This link joins the shoulder and elbow of a welding robot, on one side of both. 300 a year.

Datum: shoulder axis and output face; x forward, z up the arm.
- Shoulder output: 128 mm, 10 mm proud of its barrel; M14 threads at (±43, ±28) and (±44, 0); 6 mm dowel at (18, 32); grease ports at (0, ±49).
- Elbow output: 565 mm up, its face 4 mm further inward; 90 mm, 8 mm proud; M10 at (±27, ±18) and (±31, 0); dowel at (12, 20); ports at (0, ±32).
- Both outputs have a grease-filled opening of 22 mm in the middle.
- Zero marks in the barrels' faces, 2 mm wide: straight down at the shoulder, straight ahead at the elbow.
- Stop pins, 15 and 13 mm proud of the barrels: shoulder, radius 111, buffer 30 mm, 30° behind straight down, met at −72° and +172°; elbow, radius 88, buffer 26 mm, straight behind, met at −85.5° and +90.5°.
- Outside: a 16 mm harness, held by 36 x 20 mm saddles at z 165 and 335 (two M4, 25 mm apart), and a guard on two M6 at z 215 and 325. The harness's earth lug is screwed to bare metal with an M6 at x 19, z 250.
- Bending: 1,665 N m.

Two round hubs, a cable channel and four stop faces in one stiff piece suit a casting. At 300 a year a sand pattern pays. Ductile iron also lets the stop dogs be cast on and take blows.

The hubs are 188 and 146 mm across, joined by a strip about 125 mm wide and 62 mm thick at mid-length. Less channel, hollow and the guard's land, its section modulus is about 120,000 mm³, so 1,665 N m gives only 14 MPa. The size serves stiffness.

The harness lies in a channel 66 mm wide and 25 mm deep. Behind it one core leaves a hollow, with 9 mm of iron toward the channel and toward the inner face; its two core openings are plugged.

Pilots 9 and 7 mm deep centre the outputs and leave 1 mm to each barrel. The dowels stand in radial slots, so they don't fight the pilots. Under the screw heads are 32 mm of iron at the shoulder and 12 mm at the elbow. Of the dogs, only the striking faces and the inner ends, level with the hubs, are milled.

The inner face between the hubs is formed by the other half of the mould. Drafted like the rest, the two dogs that stand on it would widen toward the barrels, by about 0.5 mm a side, and tear the sand; hub walls without draft would drag on it. So these dogs and walls narrow by 1° toward the barrels, and so does the shoulder's rear dog where its root reaches that face.

The part in CadQuery (millimetres):

```python
"""Upper arm. The origin lies on the shoulder's axis in the robot's middle plane: x forward, y to the robot's left, z up the arm. The shoulder's output face is at y = -82."""

import math
import cadquery as cq

ARM_LENGTH = 565  # J2 to J3
J2_RANGE, J3_RANGE = (-70, 170), (-85, 90)  # the controller's limits, from upper arm upright and forearm level
PITCH = {6: 1}
CLEAR = {10: 11, 14: 15.5}
DRILL_POINT = 140
LEAD = 0.5
PLAY = 0.04  # round a pilot that slides into a turned or bored seat
MILLED_PLAY = 0.1  # the same for a register that is too large for the boring head and sets no gear mesh
DOWEL = (6, 16)
DOWEL_SLOT = (DOWEL[0] + 2, DOWEL[0] + PLAY, DOWEL[1] / 2 + 1)  # length, width, depth
NOTCH_W, NOTCH_DEPTH, NOTCH_L = 2, 1.5, 8  # the pairs of zero marks across J2 to J6
SQUEEZE = 0.2  # of an O-ring's cord
DRAFT = 1  # on cast walls


def screw_groups(middle, outer, spread):
    return [(side * x, y) for side in (1, -1) for x, y in ((outer, spread), (middle, 0), (outer, -spread))]


J2_UNIT = dict(output_d=128, output_screw=14, output_holes=screw_groups(44, 43, 28), grease_ports=[(0, 49), (0, -49)], dowel=(18, 32))
J3_UNIT = dict(output_d=90, output_screw=10, output_holes=screw_groups(31, 27, 18), grease_ports=[(0, 32), (0, -32)], dowel=(12, 20))
CENTRE_RING = (25, 2.5)
PORT_RING = (8, 2.5)
EARTH_SPOT_D = 20
J2_FACE = -82
HUB_R, TOP_HUB_R, WAIST = 94, 73, 64
HUB_BLEND, TOP_BLEND, ARM_EDGE = 400, 600, 9
HUB_Y, TOP_HUB_Y, ARM_PARTING = -73, -71, -68
BOW_R, BOW_Y, BOW_Z = 950, -179, 250
INNER_Y, INNER_Z = -117, 285
CHANNEL_W, CHANNEL_DEPTH, CHANNEL_FLARE, CHANNEL_EDGE, CHANNEL_RIM = 66, 25, 40, 14, 4
RECESS_R, RECESS_Y, TOP_RECESS_R, TOP_RECESS_Y, SPOT_DEPTH, SPOT_MARGIN = 68, -114, 47, -90, 2, 6
ARM_WALL, ARM_ROOM, CORE_HOLES_Z, CORE_PLUG_D = 9, (140, 465), (200, 415), 40
J3_FACE = -78
SADDLE = (36, 20, 46)
SADDLE_Y = -147.5
SADDLES_Z = (165, 335)
SADDLE_POINTS = [(12.5, 0), (-12.5, 0)]
SADDLE_SEAT = (SADDLE[0] + 6, SADDLE[1] + 6, 6)
EARTH_POINT, EARTH_Y = (19, BOW_Z), BOW_Y + CHANNEL_DEPTH + SPOT_DEPTH
PLATE_T = 3
PLATE_W = 124
PLATE_Z = (158, 396)
FLANGE_X = PLATE_T - PLATE_W / 2
FLANGE_Y = -140
LAND_Y, LAND_CORNER = FLANGE_Y + 2, 6
LAND_Z = (PLATE_Z[0] - LAND_CORNER, PLATE_Z[1] + LAND_CORNER)
PLATE_POINTS = [(-150, 215), (-150, 325)]
J2_STOP = dict(r=111, angle=-120, d=20, limits=J2_RANGE, overrun=2)
J3_STOP = dict(r=88, angle=180, d=16, limits=J3_RANGE, overrun=0.5)
BUFFER_WALL = 5
J2_DOGS, J3_DOGS = (J2_STOP, (0, HUB_Y, 0), HUB_R, 18, (-103, -106)), (J3_STOP, (0, TOP_HUB_Y, ARM_LENGTH), TOP_HUB_R, 14, (-86, -104))
DOG_OVERLAP, DOG_ROOT, DOG_SLOPE, DOG_ROUND, DOG_EDGE = 7, 20, 30, 4, 2  # the tip reaches past the pin's axis, the root into the hub
DOG_STOCK, DOG_CUT, DOG_CUT_DEPTH = 2, (36, 12), 17
DOG_FOOT = 1  # by which a dog is larger at its foot on the inner face, from where it narrows toward the barrel


def turned(points, z=0):
    """Revolves a (radius, y) outline about the joint's axis at that height."""
    return cq.Workplane("XY", origin=(0, 0, z)).polyline(points).close().revolve(360, (0, 0, 0), (0, 1, 0))


def rods(d, y, depth, points):
    """Cylinders at (x, z) points, from y outward (toward -y) by the depth."""
    return cq.Workplane("XZ", origin=(0, y, 0)).pushPoints(points).circle(d / 2).extrude(depth)


def block(x, y, z):
    """A box between three pairs of limits."""
    return cq.Workplane("XY", origin=(x[0], y[0], z[0])).box(x[1] - x[0], y[1] - y[0], z[1] - z[0], centered=False)


def pad(origin, width, height, radius, amount):
    """A rounded rectangle, extruded outward from the origin."""
    return cq.Workplane("XZ", origin=origin).rect(width, height).extrude(amount).edges("|Y").fillet(radius)


def tapered(length, angle=DRAFT):
    return length * math.tan(math.radians(angle))


def bow(y, z, inset=0):
    """The solid inside one of the arm's bowed faces, whose crest lies at (y, z)."""
    return cq.Workplane("YZ", origin=(-200, y + BOW_R, z)).circle(BOW_R - inset).extrude(400)


def waisted(workplane, radius, top_radius, width, blends):
    """Two round ends joined by a narrower strip."""
    ends = []
    for r, blend in zip((radius, top_radius), blends):
        x = width / 2 + blend
        angle = math.acos(x / (r + blend))
        y = (r + blend) * math.sin(angle)
        ends.append([
            (r * math.cos(angle), r * math.sin(angle)),
            (x - blend * math.cos(angle / 2), y - blend * math.sin(angle / 2)),
            (width / 2, y),
        ])
    right = ends[0] + [(x, ARM_LENGTH - y) for x, y in reversed(ends[1])]
    left = [(-x, y) for x, y in right]
    return (
        workplane.moveTo(*left[0])
        .threePointArc((0, -radius), right[0])
        .threePointArc(right[1], right[2])
        .lineTo(*right[3])
        .threePointArc(right[4], right[5])
        .threePointArc((0, ARM_LENGTH + top_radius), left[5])
        .threePointArc(left[4], left[3])
        .lineTo(*left[2])
        .threePointArc(left[1], left[0])
        .close()
    )


def arm_blank():
    """The drafted outline under the bowed outer face, with the cable channel that flares into both recesses."""
    blank = (
        waisted(cq.Workplane("XZ", origin=(0, ARM_PARTING, 0)), HUB_R, TOP_HUB_R, 2 * WAIST, (HUB_BLEND, TOP_BLEND))
        .extrude(125, taper=DRAFT)
        .intersect(bow(BOW_Y, BOW_Z))
        .faces("%CYLINDER").edges().fillet(ARM_EDGE)
    )
    inward = cq.Workplane(cq.Plane((0, BOW_Y - 1, 0), (-1, 0, 0), (0, 1, 0)))
    channel = (
        waisted(inward, RECESS_R + 2, TOP_RECESS_R + 2.5, CHANNEL_W, (CHANNEL_FLARE, CHANNEL_FLARE))
        .extrude(110, taper=2)
        .cut(bow(BOW_Y, BOW_Z, CHANNEL_DEPTH))
        .faces("%CYLINDER").edges().fillet(CHANNEL_EDGE)
    )
    blank = blank.cut(channel)
    # the channel's rim is the opening in the bowed outer face
    rim = [edge for face in blank.faces("%CYLINDER").vals() for wire in face.innerWires() for edge in wire.Edges()]
    blank = blank.newObject(rim).fillet(CHANNEL_RIM)
    for z, r, y in ((0, RECESS_R, RECESS_Y), (ARM_LENGTH, TOP_RECESS_R, TOP_RECESS_Y)):
        floor = y - SPOT_DEPTH
        recess = turned([(0, floor), (r - 2, floor), (r - 0.5, floor - 60), (0, floor - 60)], z).faces(">Y").edges().fillet(3)
        blank = blank.union(rods(2 * r + 6, floor, y - ARM_PARTING + 2, [(0, z)])).cut(recess)
    return blank


def dog_faces(stop):
    """Each dog's place in its hub's face: the way outward along the striking face, and the side of it on which the dog lies."""
    half = math.degrees(math.asin((stop["d"] / 2 + BUFFER_WALL) / stop["r"]))
    ends = stop["limits"][0] - stop["overrun"], stop["limits"][1] + stop["overrun"]
    angles = [(math.radians(stop["angle"] + end + side * half), side) for end, side in zip(ends, (-1, 1))]
    return [((math.cos(angle), 0, math.sin(angle)), side) for angle, side in angles]


def stop_dogs(stop, hub, radius, width, ends_y, foot=0):
    """A hub's two dogs as cast, narrowing outward. With a foot, they are larger by that, narrow toward the barrel, and are spared from the relief."""
    root, tip, stock, width = radius - DOG_ROOT, stop["r"] + DOG_OVERLAP + foot, DOG_STOCK + foot, width + foot
    rim = radius - 1
    # where the root, the striking face and the sloping back meet the rim
    normal = math.radians(90 - DOG_SLOPE)
    heel = math.acos((root + 1) / rim)
    strike = -math.asin(stock / rim)
    back = normal - math.acos((tip * math.cos(normal) + width * math.sin(normal)) / rim)
    dogs = []
    for (x_dir, side), y in zip(dog_faces(stop), ends_y):
        start, end = (y, ARM_PARTING + 2) if foot else (ARM_PARTING, y)
        plane = cq.Plane((hub[0], start, hub[2]), x_dir, (0, -1, 0))

        def on_rim(angle):
            return rim * math.cos(angle), side * rim * math.sin(angle)

        plan = (
            cq.Workplane(plane)
            .moveTo(*on_rim(-heel))
            .threePointArc(on_rim((strike - heel) / 2), on_rim(strike))
            .lineTo(tip, -side * stock)
            .lineTo(tip, side * width)
            .lineTo(*on_rim(back))
            .threePointArc(on_rim((back + heel) / 2), on_rim(heel))
            .close()
            .val()
        )
        plan = plan.fillet2D(DOG_ROUND, plan.Vertices())
        dog = cq.Workplane(plane).add(plan).toPending().extrude(start - end, taper=DRAFT)
        if not foot:
            dog = dog.faces("<Y").edges().fillet(DOG_EDGE)
        dogs.append(dog)
    return dogs


def arm_relief():
    """What the inner face's bow takes away between the hubs. The mould's other half fills it, so the hubs and dogs that it leaves narrow toward the barrels."""
    relief = bow(INNER_Y, INNER_Z).intersect(block((-110, 110), (-130, -40), (0, ARM_LENGTH)))
    for z, r in ((0, HUB_R + 0.5), (ARM_LENGTH, TOP_HUB_R + 0.5)):
        relief = relief.cut(turned([(0, -130), (r + tapered(ARM_PARTING + 130), -130), (r - tapered(-40 - ARM_PARTING), -40), (0, -40)], z))
    for dog in stop_dogs(*J2_DOGS, DOG_FOOT) + stop_dogs(*J3_DOGS, DOG_FOOT):
        relief = relief.cut(dog)
    return relief


def arm_skin():
    skin = arm_blank().cut(arm_relief())
    for dog in stop_dogs(*J2_DOGS) + stop_dogs(*J3_DOGS):
        skin = skin.union(dog)
    return skin


def arm_room():
    return (
        pad((0, -80, sum(ARM_ROOM) / 2), 2 * (WAIST - ARM_WALL - 8), ARM_ROOM[1] - ARM_ROOM[0], 20, 100)
        .intersect(bow(BOW_Y, BOW_Z, CHANNEL_DEPTH + ARM_WALL))
        .cut(bow(INNER_Y, INNER_Z, -ARM_WALL))
        .edges("not |Y").fillet(4)
        .union(rods(CORE_PLUG_D - 6, -90, 36, [(0, z) for z in CORE_HOLES_Z]))
    )


def ring_seat(o_ring, face, points):
    """The bores that squeeze an O-ring (bore, cord) in a joint's face."""
    inside, cord = o_ring
    return rods(inside + 2 * cord, face, (1 - SQUEEZE) * cord, points)


def blind_tap(x, y, z, size, depth):
    """A blind thread along +x; its core hole runs three pitches deeper and ends in the drill's point."""
    core, end = (size - PITCH[size]) / 2, depth + 3 * PITCH[size]
    point = end + core / math.tan(math.radians(DRILL_POINT / 2))
    return (
        cq.Workplane("XY", origin=(x, y, z))
        .polyline([(0, 0), (0, size / 2), (depth, size / 2), (depth, core), (end, core), (point, 0)])
        .close()
        .revolve(360, (0, 0, 0), (1, 0, 0))
    )


arm = (
    arm_skin()
    .cut(arm_room())
    .cut(block((-130, 130), (HUB_Y, 0), (-100, 200)))
    .cut(block((-100, 100), (TOP_HUB_Y, 0), (200, 700)))
)

# the dogs' striking faces
for stop, hub, radius, *_ in (J2_DOGS, J3_DOGS):
    for x_dir, side in dog_faces(stop):
        arm = arm.cut(
            cq.Workplane(cq.Plane(hub, x_dir, (0, -1, 0)))
            .center(radius + DOG_STOCK + DOG_CUT[0] / 2, -side * DOG_CUT[1] / 2)
            .slot2D(*DOG_CUT)
            .extrude(DOG_CUT_DEPTH)
        )

# cable saddles, cover plate and earth
for z in SADDLES_Z:
    arm = arm.cut(pad((0, SADDLE_Y, z), *SADDLE_SEAT, 40))
    arm = arm.cut(rods(4, SADDLE_Y, -9, [(x, z + y) for x, y in SADDLE_POINTS]))
arm = arm.cut(pad((FLANGE_X - 20, LAND_Y, sum(LAND_Z) / 2), 40, LAND_Z[1] - LAND_Z[0], LAND_CORNER, 60))
for y, z in PLATE_POINTS:
    arm = arm.cut(blind_tap(FLANGE_X, y, z, 6, 12))
arm = arm.cut(rods(EARTH_SPOT_D, EARTH_Y, 10, [EARTH_POINT])).cut(rods(6, EARTH_Y, -ARM_WALL, [EARTH_POINT]))

# core holes and their vents, which also clamp the casting
for z, depth in zip(CORE_HOLES_Z, (19, 15)):
    arm = arm.cut(rods(CORE_PLUG_D, -100, depth, [(0, z)]))
arm = arm.cut(rods(8, BOW_Y + 20, -32, [(0, z) for z in CORE_HOLES_Z]))

# the reducers' seats
for unit, z, hub_y, face, recess_r, recess_y, play in (
    (J2_UNIT, 0, HUB_Y, J2_FACE, RECESS_R, RECESS_Y, MILLED_PLAY),
    (J3_UNIT, ARM_LENGTH, TOP_HUB_Y, J3_FACE, TOP_RECESS_R, TOP_RECESS_Y, PLAY),
):
    pilot_r = (unit["output_d"] + play) / 2
    screws = [(x, z + y) for x, y in unit["output_holes"]]
    ports = [(x, z + y) for x, y in unit["grease_ports"]]
    dowel_x, dowel_z = unit["dowel"]
    # the dowel's slot runs along the radius, so that the dowel never fights the pilot
    dowel_plane = cq.Plane((dowel_x, face, z + dowel_z), (dowel_x, 0, dowel_z), (0, -1, 0))
    arm = (
        arm.cut(rods(2 * recess_r - SPOT_MARGIN, recess_y, 5, [(0, z)]))
        .cut(turned([(0, hub_y), (pilot_r + LEAD, hub_y), (pilot_r, hub_y - LEAD), (pilot_r, face), (0, face)], z))
        .cut(ring_seat(CENTRE_RING, face, [(0, z)]))
        .cut(ring_seat(PORT_RING, face, ports))
        .cut(rods(CLEAR[unit["output_screw"]], recess_y, recess_y - face, screws))
        .cut(rods(6, recess_y, recess_y - face, ports))
        .cut(cq.Workplane(dowel_plane).slot2D(*DOWEL_SLOT[:2]).extrude(DOWEL_SLOT[2]))
    )

# zero marks, from the hubs' faces out to the edge
for x, y, z, angle in (
    (0, HUB_Y, -(HUB_R - 3.5 + NOTCH_L / 2), 90),
    (TOP_HUB_R - 3.5 + NOTCH_L / 2, TOP_HUB_Y, ARM_LENGTH, 0),
):
    arm = arm.cut(cq.Workplane("XZ", origin=(x, y, z)).slot2D(NOTCH_L, NOTCH_W, angle).extrude(NOTCH_DEPTH))

result = arm
```
